A flat belt, 20 x 1.2 mm, needs a guide roller where it turns back above two spindles in a wire-stripping machine. The belt's path is laid out for a roller 22 across, and this roller should also help to keep the belt on its track.

The roller runs on a fixed axle that stands out of an arm. Distances from the arm's face, outward: the axle's collar ends at 1.5; two sealed 688 bearings (8 x 16 x 5) lie at 3 to 8 and 24 to 29; the belt's middle is at 20. The inner rings are clamped together over a sleeve 16 long, by a screw at the outer end. That clamping must not load the balls.

Belt pull on the roller is 140 N, always from the same side, at about 4,540 rpm. Aim for 5,000 hours in a dry room with copper dust. Quantity: 500 a year.

Here the outer rings turn under a pull of fixed direction, so a loose ring would creep in its seat. Both seats are therefore drawn at 15.99 for the 16 mm rings, a light press. The roller is turned from 11SMnPb30 bar, which cuts freely, and blackened. The seats open to opposite ends, with a bore of 14 between them, so they take two chuckings. Crown and outer seat are made in the first; for the inner seat the roller is turned round and held by the finished middle of its rim, in soft jaws bored in place, so that the belt runs true to the bearings.

The rim is 22 across for 4 on each side of the belt's middle, then falls by 0.2 in radius toward the ends. This crown draws the belt back to the centre. The wall over the bearings is at least 2.8.

The roller is 30 long and starts 0.5 from the axle's collar. Its belt load falls between the bearings, and the outer one carries 140 x 14.5/21 = 97 N.

Only the inner bearing sits against the floor of its seat. The outer seat is 0.3 deeper than its ring needs, so the end screw clamps the inner rings without squeezing the balls.

The part in CadQuery (millimetres):

```python
"""Idler. z = 0 is its left face, the outer end, 32 from the arm's face; z runs toward the arm.

PULLEY_X and BELT_X are the left edges of roller and belt on the machine, counted the same way.
"""

import cadquery as cq

PULLEY_D, PULLEY_W, PULLEY_X = 22, 30, 26
IDLER_GRIP = 0.01                                   # M7, on the idler's turning rings
CROWN = 0.2
IDLER_BEARING = (8, 16, 5)                          # 688, sealed
IDLER_AT = (3, PULLEY_W - IDLER_BEARING[2] - 1)     # bearings, from the roller's left face
IDLER_SEAT = IDLER_AT[0] + IDLER_BEARING[2] + 0.3   # the left seat's floor stays clear, so that the end screw can't load the balls
BELT_X = 28
BELT_W = 20


def pulley_blank(diameter, crown):
    """The rim is crowned under the belt to keep it on its track."""
    r, middle = diameter / 2, BELT_X + BELT_W / 2 - PULLEY_X
    return (
        cq.Workplane("XZ")
        .polyline([(0, 0), (r - crown - 0.6, 0), (r - crown, 0.6), *([(r, middle - 4), (r, middle + 4)] if crown else []),
                   (r - crown, PULLEY_W - 1), (r - crown - 1, PULLEY_W), (0, PULLEY_W)])
        .close()
        .revolve(360, (0, 0, 0), (0, 1, 0))
    )


outside = IDLER_BEARING[1] - IDLER_GRIP
idler = (
    pulley_blank(PULLEY_D, CROWN)
    .faces(">Z").workplane(origin=(0, 0, 0)).hole(outside - 2)
    .faces("<Z").workplane(origin=(0, 0, 0)).hole(outside, IDLER_SEAT)                  # housing seats 688
    .faces(">Z").workplane(origin=(0, 0, 0)).hole(outside, PULLEY_W - IDLER_AT[1])
)

result = idler
```
